- Keeps a 608 bearing in its seat, so that one end of a turning frame is located along its axis.
- Datum: bearing axis and the face of the block that holds it.
- The bearing is 22 mm outside, and its outer ring lies flush with the block's face. The ring's bare end face runs from 18.5 to 22 mm diameter; the seal and the turning inner ring lie inside that.
- A 12 mm shaft neck passes through.
- The block offers M3 threads 16.5 mm above and below the axis, 7 mm deep.
- A wheel turns in front: its rim comes within 4 mm of the face beyond 33 mm radius; further in there is 10 mm.
- Worst load: the axis stands upright, and frame and mould, 2.8 kg, hang on this part.
- Indoors. 10 a year.

2.8 kg is 27 N, which a thin plate can hold. What matters is that it touches only the outer ring.

A 17 mm hole does that. The plate covers the ring's whole end face and stays 2.5 mm clear of the neck. The seal lies slightly below the ring's face, so the plate doesn't rub on it.

The outline is a slot shape, 44 × 28 mm, with a 3.4 mm hole near each end. It ends at 22 mm radius, inside the hollow of the wheel, so the screw heads have room.

I cut it by laser from 2 mm 5052-H32. The weakest section is across the hole, where 28 − 17 = 11 mm of width remains. With the load taken at mid-span between screws 33 mm apart, 27 × 33 / 4 = 223 N mm on 7.3 mm³ gives about 30 MPa. It is flat and the same on both faces, so it can't go on the wrong way round.

The model, in build123d:

```python
"""Bearing retainer."""

from build123d import *

CLEAR = {3: 3.4, 4: 4.5, 5: 5.5, 6: 6.6, 8: 9}  # clearance holes, ISO 273 medium
BLOCK_BORE = 17
RETAINER_T, RETAINER_P = 2, 33


def circles(places, d):
    """Round holes in the sketch at hand."""
    with Locations(*places):
        Circle(d / 2, mode=Mode.SUBTRACT)


RETAINER_SCREWS = [(0, s * RETAINER_P / 2) for s in (-1, 1)]

with BuildPart() as retainer:
    with BuildSketch():
        SlotOverall(RETAINER_P + 11, 28, 90)
        circles([(0, 0)], BLOCK_BORE)
        circles(RETAINER_SCREWS, CLEAR[3])
    extrude(amount=RETAINER_T)

result = retainer.part
```
